A coil spring, 6 mm outside and wound from 0.5 mm wire, presses a clutch together on a plain 2 mm steel axle in a toy robot's neck. We need the fixed seat for the spring's lower end: it turns with the axle, keeps the spring centred and stays put under 5 N, or 5.5 N while the clutch clicks. The cover of a gearbox lies 7.7 mm below the spring's end; yearly need is 100,000.

Nothing here asks for metal: 5.5 N along the axle is little, and a pressed plastic ring needs no groove or clip on the axle. Acetal keeps its grip well enough and moulds to a close bore.

The bore is 1.94 mm on the 2 mm axle and 4.3 mm long. The push-off force is to be tested on first mouldings.

The flange is 7.2 mm across, so the whole 6 mm coil stands on it, and 2.8 mm thick, which gives most of the grip and still leaves 4.9 mm to the gearbox. Above it a stub 1.5 mm high enters the spring. It narrows from 4.6 to 4.4 mm inside a coil that is 5 mm wide inside, so it centres the spring without pinching it, and the taper guides the coil on. The mould parts in the flange, the widest place.

CAD program (FreeCAD, mm):

```python
"""Spring collar."""

import FreeCAD as App
import Part
from FreeCAD import Vector

PIN_TIGHT = 1.94

flange = Part.makeCylinder(3.6, 2.8, Vector(0, 0, -2.8))
boss = Part.makeCone(2.3, 2.2, 1.5)
bore = Part.makeCylinder(PIN_TIGHT / 2, 6.3, Vector(0, 0, -3.8))

collar = flange.fuse(boss).cut(bore)

result = collar
Part.show(result)
```
